This lower body half of a toy quadcopter encloses the cell and the motors' rears, carries the feet, and takes 1.5 m falls and a 10 N push at a guard's rim. With z in mm down from the craft's top and the nose toward -y, the upper half (27.2 waist, 5.2 arms, 9.8 pods, 7.6 spigots 0.8 proud) and the board end at z 21; a 23 x 23.5 x 8.5 cell starts at z 23.8, motors at x, y ±25.5 end at z 25.5 with leads running inward, and feet with 5.6 keyed sockets, 1.4 deep, seat at z 31.6. On the diagonals lie 1.2 x 6 screws 21.4 out, 3 mm lamps 27 out, and 2.9 guard pegs 7.9 beyond the motors, which stand 1.65 past z 21 through the upper half's ears; 1.2 x 5 screws go into these pegs, and others through the feet's middles to z 29.2; a 2.6 lens neck crosses the nose at z 22, a 4 x 3.2 socket (x 2.8, centred on z 21) and switch lever (about x -5.3, 1.3 wide with 1.5 travel, up to z 22.15) the tail; 100,000 a year.

The shell is injection-moulded in ABS, with 0.9 mm walls to save mass. Everything lies along the draw except three vents in the nose wall, which need one slide. The belly follows the cell at 0.7 mm a side, and its floor holds the cell at z 32.3.

Each pod has three ledges 0.3 mm behind its motor, so the can can't work loose in a fall. A rib on the pod's inner side is hollow and carries the leads, with a flared mouth that gathers them at the seam. The pod ends in a 5.4 mm spigot with a key, which keeps the foot from turning.

The arm is weakest at the lamp hole. Bosses inboard of it and ears beyond the motor let screws clamp this half to the upper one on both sides of the hole, so the two can bend as one box.

The model, in CadQuery:

```python
"""Lower shell."""

import math
import cadquery as cq

MOTOR_PITCH = 51
ARM = MOTOR_PITCH / math.sqrt(2)
ARM_ANGLES = (225, 315, 45, 135)  # front left, front right, rear right, rear left
SEAM_Z = 21  # the shells meet here
DRAFT = 1.5
PILOT_D = 0.95
CLEAR_D = 1.4
COUNTERBORE_D = 2.6
PEG_D = 2.9
PEG_H = 1.8
PLAY = 0.1
HULL_SKIN = ((21, 13.6, 32, 2.6), (23.6, 13.5, 32, 2.55), (24.9, 12.6, 32, 2.1), (24.6, 11.6, 28, 1), (26.4, 9.9, 16, 1.3))
HULL_ROOM = ((20.6, 12.67, 32, 1.67), (23, 12.5, 32, 1.6), (24, 11.8, 31.5, 1.2), (23.7, 11, 27, 0.5), (25.5, 9.4, 15.4, 0.9))
WALL = 0.9
BELLY_Z, BELLY_EDGE, BELLY_DRAFT = 33.2, 2.4, 1
BELLY_WAIST = (13.3, 13.5)  # half widths at the seam, across and along
BELLY_CORNERS, BELLY_CORNER_R = ((19.6, 17.2), (18.4, 16.6)), 4.6  # at the seam and at the belly's floor
VENT_W, VENT_PITCH, VENT_Z = 1.4, 3.5, (24.7, 28.7)
BODY_SCREW_R, BODY_SEAT_Z = 21.4, 23.7
BODY_BOSS_D = 3.8
LAMP_R = 27
LAMP_D = 3
LAMP_DRAFT = 3.2
POD_D, POD_NECK_D, POD_END_D = 9.8, 8.8, 8.5
POD_SHOULDER_Z, POD_END_Z = (24, 25.4), 31.6
CHANNEL_X, CHANNEL_D, CHANNEL_BLEND = -4.1, 3.4, 1.2
WIRE_SLOT_W, WIRE_MOUTH_W, WIRE_MOUTH_Z = 1.5, 2.8, (23, 26)  # the slot's mouth gathers the motor's leads
FOOT_SPIGOT_D, FOOT_SPIGOT_H, FOOT_KEY_W, FOOT_KEY_X = 5.4, 1.4, 1.2, -4.2
FOOT_BOSS_D, FOOT_BOSS_Z = 2.6, 28.8  # takes the foot screw's tip
EAR_X, EAR_W, EAR_Z, EAR_SEAT_Z = 7.9, 5.2, 24.9, 23.8
SPIGOT_D = 7.6
MOTOR_D, MOTOR_L, MOTOR_Z = 6, 15, 10.5
MOTOR_END_PLAY = 0.3
LENS_Z = 22
LENS_NECK_D = 2.6
LENS_PRESS = 0.04
SWITCH_AT = (-5.9, 11.7)
SWITCH_ANGLE = -15
SWITCH_NOTCH = (4.2, 1.6)
SOCKET_AT, SOCKET_SIZE, SOCKET_PLAY = (2.8, 10.7), (4, 6.5, 3.2), 0.15


def lean(height, angle=DRAFT):
    return height * math.tan(math.radians(angle))


def on_arms(part, radius):
    return [part.translate((radius, 0, 0)).rotate((0, 0, 0), (0, 0, 1), angle) for angle in ARM_ANGLES]


def turned(*corners):
    """A solid of revolution about Z through (radius, height) corners."""
    return cq.Workplane("XZ").polyline(corners).close().revolve(360, (0, 0), (0, 1))


def taper(d0, z0, d1, z1):
    """A drafted round post between two heights."""
    return turned((0, z0), (d0 / 2, z0), (d1 / 2, z1), (0, z1))


def keyhole(z, d, lug_d, lug_x):
    """A level section of a pod or a foot, blended into the round rib on its inner side."""
    lug, to_pod, to_lug = cq.Vector(lug_x, 0), d / 2 + CHANNEL_BLEND, lug_d / 2 + CHANNEL_BLEND
    x = (to_pod ** 2 - to_lug ** 2 + lug_x ** 2) / (2 * lug_x)
    centres = [cq.Vector(x, side * math.sqrt(to_pod ** 2 - x ** 2)) for side in (1, -1)]
    on_pod = [centre * (d / 2 / to_pod) for centre in centres]
    on_lug = [lug + (centre - lug) * (lug_d / 2 / to_lug) for centre in centres]
    return (
        cq.Workplane("XY", origin=(0, 0, z))
        .moveTo(on_pod[1].x, on_pod[1].y)
        .threePointArc((d / 2, 0), on_pod[0])
        .radiusArc(on_lug[0], CHANNEL_BLEND)
        .threePointArc((lug_x - lug_d / 2, 0), on_lug[1])
        .radiusArc(on_pod[1], CHANNEL_BLEND)
        .close()
        .val()
    )


def star(z, waist, reach, tip):
    """A level section of the X-shaped body: four round tips joined by hollow sides."""
    centre, slope = reach / math.sqrt(2), math.pi / 4
    for _ in range(30):
        x, y = centre - tip * math.sin(slope), centre + tip * math.cos(slope)
        slope = math.atan((y - waist) / (0.525 * x))
    hollow = y - (y - waist) / 0.75
    end = (reach + tip) / math.sqrt(2)
    side = cq.Edge.makeBezier([cq.Vector(-x, y, z), cq.Vector(-0.3 * x, hollow, z), cq.Vector(0.3 * x, hollow, z), cq.Vector(x, y, z)])
    corner = cq.Edge.makeThreePointArc(cq.Vector(x, y, z), cq.Vector(end, end, z), cq.Vector(y, x, z))
    return cq.Wire.assembleEdges(
        [edge.rotate(cq.Vector(0, 0, 0), cq.Vector(0, 0, 1), angle) for angle in (0, -90, -180, -270) for edge in (side, corner)]
    )


def hull(rows, steps=12):
    n = len(rows) - 1
    blend = lambda t: [sum(math.comb(n, k) * t ** k * (1 - t) ** (n - k) * size for k, size in enumerate(sizes)) for sizes in zip(*rows)]
    return cq.Workplane(obj=cq.Solid.makeLoft([star(*blend(step / steps)) for step in range(steps + 1)]))


def screw_hole(bottom, seat, top):
    return turned((0, bottom), (CLEAR_D / 2 - 0.02, bottom), (CLEAR_D / 2 + 0.02, seat), (COUNTERBORE_D / 2, seat), (COUNTERBORE_D / 2 + lean(top - seat, 1), top), (0, top))


def belly(inset, bottom):
    """The cell's box with hollowed sides; with an inset, the room in it."""
    wx, wy = BELLY_WAIST
    sections = []
    for z, (cx, cy) in zip((bottom, BELLY_Z - inset), BELLY_CORNERS):
        outline = (
            cq.Workplane("XY", origin=(0, 0, z))
            .moveTo(-cx, cy)
            .threePointArc((0, wy), (cx, cy))
            .threePointArc((wx, 0), (cx, -cy))
            .threePointArc((0, -wy), (-cx, -cy))
            .threePointArc((-wx, 0), (-cx, cy))
            .close()
            .val()
        )
        face = cq.Face.makeFromWires(outline)
        section = face.fillet2D(BELLY_CORNER_R, face.Vertices()).outerWire()
        if less := inset + lean(z - SEAM_Z, BELLY_DRAFT):
            section = section.offset2D(-less)[0]
        sections.append(section)
    box = cq.Workplane(obj=cq.Solid.makeLoft(sections, True))
    return box.edges(">Z").fillet(BELLY_EDGE - inset)


def foot_spigot():
    """Spigot and key on a pod's end."""
    key = cq.Workplane("XY").center(FOOT_KEY_X / 2, 0).slot2D(-FOOT_KEY_X, FOOT_KEY_W).extrude(FOOT_SPIGOT_H, taper=2)
    return key.union(taper(FOOT_SPIGOT_D, 0, FOOT_SPIGOT_D - 2 * lean(FOOT_SPIGOT_H, 2), FOOT_SPIGOT_H))


def lower_skin():
    """The lower shell as a solid, with all that is sunk into it from the belly's side."""
    ear = (
        cq.Workplane("XY", origin=(EAR_X / 2, 0, SEAM_Z))
        .slot2D(EAR_X + EAR_W, EAR_W)
        .extrude(EAR_Z - SEAM_Z, taper=DRAFT)
        .edges(">Z")
        .fillet(0.5)
    )
    diameters = (POD_D, POD_D - 2 * lean(POD_SHOULDER_Z[0] - SEAM_Z), POD_NECK_D, POD_END_D)
    sections = [keyhole(z, d, CHANNEL_D + 2 * lean(POD_END_Z - z), CHANNEL_X) for z, d in zip((SEAM_Z, *POD_SHOULDER_Z, POD_END_Z), diameters)]
    pod = (
        cq.Workplane(obj=cq.Solid.makeLoft(sections, True))
        .union(ear)
        .union(foot_spigot().translate((0, 0, POD_END_Z)))
        .cut(taper(PILOT_D - 0.03, FOOT_BOSS_Z - 0.3, PILOT_D, POD_END_Z + FOOT_SPIGOT_H))
        .cut(screw_hole(SEAM_Z + PEG_H - 0.3, EAR_SEAT_Z, EAR_Z + 1).translate((EAR_X, 0, 0)))
    )
    skin = hull(HULL_SKIN).union(belly(0, SEAM_Z))
    for placed in on_arms(pod, ARM):
        skin = skin.union(placed)
    for hole in on_arms(screw_hole(SEAM_Z - 0.5, BODY_SEAT_Z, BELLY_Z), BODY_SCREW_R):
        skin = skin.cut(hole)
    lamp = taper(LAMP_D + 2 * PLAY, SEAM_Z + 1, LAMP_D + 2 * PLAY + 2 * lean(6, LAMP_DRAFT), SEAM_Z + 7)
    for hole in on_arms(lamp, LAMP_R):
        skin = skin.cut(hole)
    return skin


def notch(width, height, angle, z, length):
    """A drafted notch, narrower away from the seam, running along Y."""
    top = width / 2 - lean(height, angle)
    return (
        cq.Workplane("XZ", origin=(0, 0, z))
        .polyline([(-width / 2, 0), (width / 2, 0), (top, height), (-top, height)])
        .close()
        .extrude(length)
    )


def lower_room():
    """What is hollow in the lower shell, round its bosses and ledges, with the notches at its seam."""
    below, roof = SEAM_Z - 0.5, POD_END_Z - WALL
    motor_end = MOTOR_Z + MOTOR_L + MOTOR_END_PLAY
    pod = turned((0, below), (SPIGOT_D / 2 + PLAY + 0.02, below), (POD_D / 2 - WALL - 0.1, POD_SHOULDER_Z[0] - 0.4), (POD_NECK_D / 2 - WALL, POD_SHOULDER_Z[1] - 0.3),
                 (POD_END_D / 2 - WALL, roof), (0, roof))
    wire_slot = (
        cq.Workplane("XY", origin=(CHANNEL_X / 2 - 1, 0, below))
        .slot2D(-CHANNEL_X - 2 + WIRE_SLOT_W + 0.3, WIRE_SLOT_W + 0.3)
        .extrude(roof - 0.1 - below, taper=1)
    )
    wire_mouth = turned((0, below), ((WIRE_MOUTH_W + 0.1) / 2, below), (WIRE_MOUTH_W / 2, WIRE_MOUTH_Z[0]), ((WIRE_SLOT_W - 0.1) / 2, WIRE_MOUTH_Z[1]), (0, WIRE_MOUTH_Z[1]))
    pod = pod.union(wire_slot).union(wire_mouth.translate((CHANNEL_X + 0.7, 0, 0)))
    ledge_h = roof + 0.5 - motor_end
    ledge = (
        cq.Workplane("XY", origin=(MOTOR_D / 2 + 0.4, 0, motor_end))
        .rect(2, 0.9)
        .workplane(offset=ledge_h)
        .rect(2 + 2 * lean(ledge_h, 1), 0.9 + 2 * lean(ledge_h, 1))
        .loft(ruled=True)
    )
    for angle in (0, 110, 250):  # three ledges behind the motor
        pod = pod.cut(ledge.rotate((0, 0, 0), (0, 0, 1), angle))
    pod = pod.cut(taper(FOOT_BOSS_D, FOOT_BOSS_Z, FOOT_BOSS_D + 0.1, roof + 0.5))
    pod = pod.union(taper(PEG_D + 2 * PLAY + 0.05, below, PEG_D + PLAY, SEAM_Z + PEG_H).translate((EAR_X, 0, 0)))

    room = hull(HULL_ROOM).union(belly(WALL, below))
    for placed in on_arms(pod, ARM):
        room = room.union(placed)
    boss = turned((0, SEAM_Z), (BODY_BOSS_D / 2, SEAM_Z), (COUNTERBORE_D / 2 + WALL, BODY_SEAT_Z - 0.3), (COUNTERBORE_D / 2 + WALL + 0.15, BODY_SEAT_Z + 5), (0, BODY_SEAT_Z + 5))
    for placed in on_arms(boss, BODY_SCREW_R):
        room = room.cut(placed)

    # notch for the lens, flared toward the seam
    lens = (
        cq.Workplane("XZ", origin=(0, 0, LENS_Z))
        .circle(LENS_NECK_D / 2 + LENS_PRESS)
        .extrude(4)
        .union(notch(LENS_NECK_D + 6 * PLAY, LENS_Z - below, 10, below, 4))
    )
    room = room.union(lens.translate((0, 2 - BELLY_WAIST[1], 0)))
    socket_notch = (SOCKET_SIZE[0] + 2 * SOCKET_PLAY, SOCKET_SIZE[2] / 2 + SOCKET_PLAY)
    for at, angle, (width, height) in ((SWITCH_AT, SWITCH_ANGLE, SWITCH_NOTCH), (SOCKET_AT, 0, socket_notch)):
        opening = notch(width + 2 * lean(height + 0.5, 2), height + 0.5, 2, below, -5)
        room = room.union(opening.rotate((0, 0, 0), (0, 0, 1), angle).translate((*at, 0)))
    return room


def vents(length):
    slots = (
        cq.Sketch()
        .rarray(VENT_PITCH, 1, 3, 1)
        .rect(VENT_W - 0.05, VENT_Z[1] - VENT_Z[0])
        .reset()
        .vertices()
        .fillet(0.5)
        .reset()
    )
    return (
        cq.Workplane("XZ", origin=(0, 1.6 - BELLY_WAIST[1], sum(VENT_Z) / 2))
        .placeSketch(slots)
        .extrude(length, taper=-1)
    )


def make_lower_shell():
    return lower_skin().cut(lower_room()).cut(vents(4))


result = make_lower_shell()
```
